There is a hand hole halfway up the cast iron lower arm of our welding robot. Fitters reach through it to tie the cable harness and screw down an earth wire, and afterwards it has to be closed.

The hole is 54 mm across, in the middle of a flat machined ring 81 mm across. The ring's metal is at least 10 mm deep. When the arm folds, a bracket sweeps past 16 mm above the ring, so lid and fasteners must stay well below that. It sees spatter, dust and the odd knock, but no load and no oil pressure. IP40 is enough. Dealers open it with a hand tool. 400 a year.

A flat ring and no pressure call for no more than a disc. It is laser cut from 2 mm DC01 sheet, which needs no tooling, shrugs off spatter and is stiff enough over a 54 mm hole. The edges are tumbled and the disc is powder coated to protect the bare steel.

At 80 mm across it stops half a millimetre inside the ring's edge, so nothing can catch under it. It overlaps the hole by 13 mm all round.

Three M5 screws sit on a 66 mm circle, near the middle of that overlap. Their 5.5 mm holes are evenly spaced, so the disc fits in any of three positions and either way up. With low button heads the whole lid stands about 5 mm high, far below the passing bracket.

The model, in CadQuery:

```python
"""Arm cover. The origin is on the lower arm's shoulder axis and y runs up the arm, so the hand hole's centre is at (0, 380). z = 0 is the outer face; z = 2 lies on the ring."""

import math
import cadquery as cq


def polar(radius, angle, about=(0, 0)):
    return (about[0] + radius * math.cos(math.radians(angle)), about[1] + radius * math.sin(math.radians(angle)))


def circle_of(count, radius, first=0, about=(0, 0)):
    return [polar(radius, first + 360 * k / count, about) for k in range(count)]


CLEAR = {3: 3.4, 4: 4.5, 5: 5.5, 6: 6.6, 8: 9, 10: 11, 12: 13.5, 16: 17.5}
HAND_HOLE = (0, 380)
ARM_COVER_D = 80
ARM_COVER_BOLTS = circle_of(3, 33, 90, HAND_HOLE)

thickness = 2

result = (
    cq.Workplane("XY")
    .moveTo(*HAND_HOLE)
    .circle(ARM_COVER_D / 2)
    .pushPoints(ARM_COVER_BOLTS)
    .circle(CLEAR[5] / 2)
    .extrude(thickness)
)
```
